Each year 300 analyzers need a fixed edge in their aluminium chip drawer for a lid's steel hook to catch under. The seat is a recess 52 mm wide and 5 mm deep with two M3 threads 40 mm apart; from the middle between them, y rearward, it runs from the drawer's open front at y -7 to a wall at y 9, and a 14 mm wide slot for the hook goes through its floor from y 0 backward. The hook is 10 mm wide, its upper face lies 0.25 mm below the recess's floor with its tip at y 4 and its shank at y 8.5, and on closing its sloped nose arrives with the lowest point at y 6.1; it pulls up with 33 N at most, the lid's 30 mm wide tongue closes flush over the middle of the recess, and the edge is wiped with water or isopropanol.

A steel hook would wear an edge cut in the aluminium drawer, so the catch is a separate strip that can be replaced. I make it from 304 stainless sheet, laser-cut, tumbled to round the rubbing edge, and passivated.

The strip bridges the hook's slot and is pulled up between its two screws. At 50 x 11 x 2 mm the stress is 33 x 40 / 4 x 6 / (11 x 2²) = 45 MPa, far below yield, and the middle lifts only about 0.03 mm.

The 2 mm thickness leaves 3 mm of the recess for the screw heads, so low button heads stay below the lid's underside, beside its tongue.

The rear edge lies at y 5.5. The hook's tip at y 4 then holds by 1.5 mm, and the nose, arriving at y 6.1, passes 0.6 mm behind the edge and is pushed back by its slope. To the shank 3 mm remain free.

These gaps allow for a strip that doesn't sit true. Its 3.4 mm holes let it shift 0.2 mm on the M3 screws. An edge at y 6 would clear the nose by only 0.1 mm, and with the strip right back, at y 6.2, the nose would land on top of it and the latch would not snap. From y 5.5 the nose clears the edge by 0.4 mm even with the strip right back, and the hook holds by 1.3 mm at least.

The front edge lies at y -5.5, 1.5 mm inside the drawer's front. The strip is thus the same either way round: with a front edge at y -6, one fitted back to front would put its edge at y 6, where a shift of 0.2 mm brings it under the nose.

The model, in build123d:

```python
"""Keeper. Here y counts from the middle of the chip: the middle between the screws, y 0 in the brief, lies at y -93. The underside, on the recess's floor, is z 0."""

from build123d import *

UP = (0, 0, 1)
RIGHT = (1, 0, 0)
BACK = (0, 1, 0)
SIDES, CUT = (-1, 1), Mode.SUBTRACT
CLEAR = {2: 2.4, 2.5: 2.9, 3: 3.4, 4: 4.5, 5: 5.5, 6: 6.6}  # clearance holes; tapped holes are drawn at the thread's size


def grid(dx, dy, x=0, y=0):
    """The corners of a rectangle about x, y, or a pair of points if one side is 0."""
    return sorted({(x + i * dx / 2, y + j * dy / 2) for i in SIDES for j in SIDES})


def at(x, y, z, way=UP, x_dir=None):
    return Location(Plane((x, y, z), x_dir or (BACK if way[0] else RIGHT), way))


def on(points, z, way=UP, frame=Location()):
    return [frame * at(x, y, z, way) for x, y in points]


SHEET = 2
DRAWER_Y = (-100, 206)
LATCH_Y = -88
KEEPER_X, KEEPER_BOLTS = 25, grid(40, 0, 0, LATCH_Y - 5)


def box(x0, x1, y0, y1, z0, z1, mode=Mode.ADD, r=0):
    """A block between limits, its upright corners rounded by r."""
    with BuildPart(mode=Mode.PRIVATE) as block:
        with Locations((x0, y0, z0)):
            Box(x1 - x0, y1 - y0, z1 - z0, align=Align.MIN)
        if r:
            fillet(block.edges().filter_by(Axis.Z), r)
    add(block.part, mode=mode)


def rod(d, z0, z1, places=((0, 0),), mode=Mode.ADD):
    with Locations(*places), Locations((0, 0, (z0 + z1) / 2)):
        Cylinder(d / 2, z1 - z0, mode=mode)


def holes(d, depth, places):
    rod(d, -depth, 0, places, CUT)


with BuildPart() as keeper:
    box(-KEEPER_X, KEEPER_X, DRAWER_Y[0] + 1.5, LATCH_Y + 0.5, 0, SHEET, r=2)  # the nose clears it with the strip right back, and either way round
    holes(CLEAR[3], SHEET, on(KEEPER_BOLTS, SHEET))

result = keeper.part
```
